Printing the year in a self-inking date stamp, this endless band carries 2023 to 2034 in raised figures at least 2.5 mm high. It runs over a flat bridge, 4.8 mm wide with 0.5 mm edge radii and a groove 0.35 mm deep at 0.9 mm radius along its middle, and round an 11.4 mm drum with 15 flutes, 0.6 mm deep, whose centre is 19.2 mm below the bridge's top; flanges leave it 6.5 mm of width. The printing face must stand 2 mm above the bridge, where it sinks 0.4 mm into felt with water-based ink and then meets the paper. A finger on the drum moves it row by row, and it has to stay where it is left; 300,000 are made a year.

Flat type on a bridge 4.8 mm wide asks for flat blocks, so the bending goes into hinges. Each of the twelve blocks is 3.8 mm long and 1.1 mm thick, and the hinges are about 1 mm long and 0.4 mm thick. The figures rise another 0.9 mm, which makes the 2 mm and keeps the ground out of the felt. Their shoulders slope 12° so that they leave the mould and stand firm.

A rib behind each block fits the bridge's groove and every second flute. Twelve rows take 24 flutes and a short ribbed joint takes one more, so the ribs stay in step all round. The band is 6.2 mm wide.

Nitrile rubber is pressed and cured round a flat-sided former in the shape of the loop, about 2.5% short, so that it grips its drum. The tension is low, and the hinges remember the row that was on the bridge when cured; indexing and creep need testing on first samples.

CAD program (CadQuery, mm):

```python
"""Year band. The origin is at mid-width, 7.2 below the bridge's top and 12 above the drum's centre."""

import math
import cadquery as cq

TYPE_REACH = 9.2  # from the origin up to the printing face
AXLE_DROP = 12
YEAR_W = 6.2
BAND_T, RELIEF, BLOCK_L, JOINT_L, JOINT_RIBS = 1.1, 0.9, 3.8, 1.5, 3
WEB_T = 0.4  # of the hinges between the type blocks, which are about 1 long
DRIVE_R, DRIVE_H = 0.9, 0.35  # a rib behind each block: it lies in every second flute of the drum, and clicks into the bridge
LOOP_R = 5.5  # a band is drawn as moulded, 0.4 into its drum, which stretches it by 2.5%, to the pitch of two flutes
BRIDGE_Z = TYPE_REACH - RELIEF - BAND_T
BRIDGE_W = BLOCK_L + 1
BRIDGE_EDGE = 0.5
TYPE_W, TYPE_H, TYPE_LINE, TYPE_BEND, TYPE_PITCH, TYPE_DRAFT = 0.9, 2.9, 0.3, 0.4, 1.45, 12
STROKES = {"0": "04 08 48 40 00 05", "1": "30 38, 16 38", "2": "06 08 48 45 00, 00 40", "3": "06 08 48 44 14, 14 44 40 00 02",
           "4": "30 38, 38 02, 02 42", "5": "48 08, 08 04, 05 45 40 00 02", "6": "46 48 08 00 40 45 05", "7": "08 48, 48 10",
           "8": "06 08 48 44 04 02, 06 04 44 40 00 02", "9": "02 00 40 48 08 03 43", "-": "04 44"}
YEARS = "2034 2033 2032 2031 2030 2029 2028 2027 2026 2025 2024 2023".split()
YEAR = "2025"


def tan(degrees):
    return math.tan(math.radians(degrees))


def bent_line(points, radius):
    """The edges of a polyline with rounded corners."""
    points = [cq.Vector(*point) for point in points]
    edges, start = [], points[0]
    for before, corner, after in zip(points, points[1:], points[2:]):
        along, onward = (corner - before).normalized(), (after - corner).normalized()
        setback = radius * math.tan(along.getAngle(onward) / 2)
        bend, end = corner - along * setback, corner + onward * setback
        edges += [cq.Edge.makeLine(start, bend), cq.Edge.makeTangentArc(bend, along, end)]
        start = end
    return edges + [cq.Edge.makeLine(start, points[-1])]


def figure(mark):
    """One raised character with sloping shoulders, mirrored so that it prints the right way round."""
    top = TYPE_LINE / 2
    foot = top + RELIEF * tan(TYPE_DRAFT)
    raised = cq.Workplane()
    for stroke in STROKES[mark].split(","):
        points = [((int(x) / 4 - 0.5) * TYPE_W, (0.5 - int(y) / 8) * TYPE_H) for x, y in stroke.split()]
        for edge in bent_line(points, TYPE_BEND):
            along = edge.tangentAt(0)
            plane = cq.Plane(edge.positionAt(0), cq.Vector(0, 0, 1).cross(along), along)
            raised = raised.union(
                cq.Workplane(plane)
                .polyline([(-foot, 0), (foot, 0), (top, RELIEF), (-top, RELIEF)])
                .close()
                .sweep(edge)
            )
    return raised


figures = {mark: figure(mark) for mark in sorted(set("".join(YEARS)))}


def type_block(width, row):
    rib = math.sqrt(DRIVE_R**2 - (DRIVE_R - DRIVE_H) ** 2)
    block = (
        cq.Workplane("YZ")
        .moveTo(-rib, 0)
        .threePointArc((0, -DRIVE_H), (rib, 0))
        .lineTo(BLOCK_L / 2, 0)
        .lineTo(BLOCK_L / 2, BAND_T)
        .lineTo(-BLOCK_L / 2, BAND_T)
        .lineTo(-BLOCK_L / 2, 0)
        .close()
        .extrude(width / 2, both=True)
    )
    for k, mark in enumerate(row):
        block = block.union(figures[mark].translate(((k - (len(row) - 1) / 2) * TYPE_PITCH, 0, BAND_T)))
    return block


def joint(width):
    ribs = (
        cq.Workplane()
        .rarray(1, (JOINT_L - TYPE_LINE) / (JOINT_RIBS - 1), 1, JOINT_RIBS)
        .box(width, TYPE_LINE, BAND_T, centered=(True, True, False))
    )
    return cq.Workplane().box(width, JOINT_L, 2 * WEB_T, centered=(True, True, False)).union(ribs)


def band_path():
    """The line of the hinges, over the bridge and round the drum, and where on it the middle of the bridge is."""
    corner_y, corner_z = BRIDGE_W / 2 - BRIDGE_EDGE, BRIDGE_Z - BRIDGE_EDGE + AXLE_DROP
    lean = math.asin((LOOP_R - BRIDGE_EDGE) / math.hypot(corner_y, corner_z)) - math.atan2(corner_y, corner_z)
    y, z = LOOP_R * math.cos(lean), LOOP_R * math.sin(lean) - AXLE_DROP
    edge = y - (BRIDGE_Z - z) * math.tan(lean)
    over = bent_line([(0, y, z), (0, edge, BRIDGE_Z), (0, -edge, BRIDGE_Z), (0, -y, z)], BRIDGE_EDGE)
    drum = cq.Edge.makeThreePointArc(cq.Vector(0, -y, z), cq.Vector(0, 0, -AXLE_DROP - LOOP_R), cq.Vector(0, y, z))
    path = cq.Wire.assembleEdges(over + [drum])
    return path, (1 - drum.Length() / path.Length()) / 2


def band_flats(rows, chosen):
    """The plane and length of each block, with the chosen row on top, and last of the joint. A row takes two flutes, and the joint one."""
    (path, top), flats = band_path(), []
    flute = 1 / (2 * len(rows) + 1)
    for row, length in [(k, BLOCK_L) for k in range(len(rows))] + [(-3 / 4, JOINT_L)]:
        middle = top + 2 * flute * (row - rows.index(chosen))
        start, end = (path.positionAt((middle + way * length / 2 / path.Length()) % 1) for way in (-1, 1))
        flats.append((cq.Plane((start + end) * 0.5, (1, 0, 0), (end - start).cross(cq.Vector(1, 0, 0))), length))
    return flats


def band_inside(flats):
    corners = [flat.origin + flat.yDir * (way * length / 2) for flat, length in flats for way in (1, -1)]
    return cq.Workplane("YZ").polyline([(corner.y, corner.z) for corner in corners]).close()


width = YEAR_W
rows = YEARS
chosen = YEAR

flats = band_flats(rows, chosen)
*blocks, last = [flat for flat, _ in flats]
loop = (
    band_inside(flats)
    .offset2D(WEB_T)
    .extrude(width / 2, both=True)
    .cut(band_inside(flats).extrude(width, both=True))
)
parts = [type_block(width, row).val().moved(cq.Location(flat)) for flat, row in zip(blocks, rows)]
parts.append(joint(width).val().moved(cq.Location(last)))

result = loop.union(cq.Workplane().newObject(parts))
```
